On a field robot's sheet-metal cabinet, a second box and two mast posts are each held off the outer walls by M6 screws, and a mounting plate is held off the floor inside in the same way; one piece should serve all twelve places. Measured from the wall, the lids' skirts stand 3 mm proud and must lift past the posts, while nuts under the mounting plate stand 2 mm proud of it, and the ends of their screws 3 mm. Each place sees the screw's clamping force, up to 6 kN, and some are out in the rain; that makes 60 pieces a year.

The lid's skirt needs 3 mm and some air to lift freely, so the gap is 6 mm, which leaves 3 mm clear at the posts. The same 6 mm clears the nuts under the mounting plate by 4 mm and the ends of their screws by 3 mm, and so one length does for all twelve places.

A plain ring is enough, sawn from aluminium tube of 16 mm with a 4.5 mm wall. The 7 mm bore passes an M6 screw easily. The wall is thick for the sake of the sheet as much as of the ring: its end face is 163 mm2, so 6 kN presses on the cabinet with 37 MPa. A thin sleeve would dig into the paint and the 2 mm sheet. Aluminium does not rust in the rain.

The part in CadQuery (millimetres):

```python
"""Box spacer."""

import cadquery as cq

SPACER_D = 16
SPACER_WALL = 4.5
SPACER_H = 6

outside = SPACER_D
bore = SPACER_D - 2 * SPACER_WALL
length = SPACER_H

result = (
    cq.Workplane("XY")
    .circle(outside / 2)
    .circle(bore / 2)
    .extrude(length)
)
```
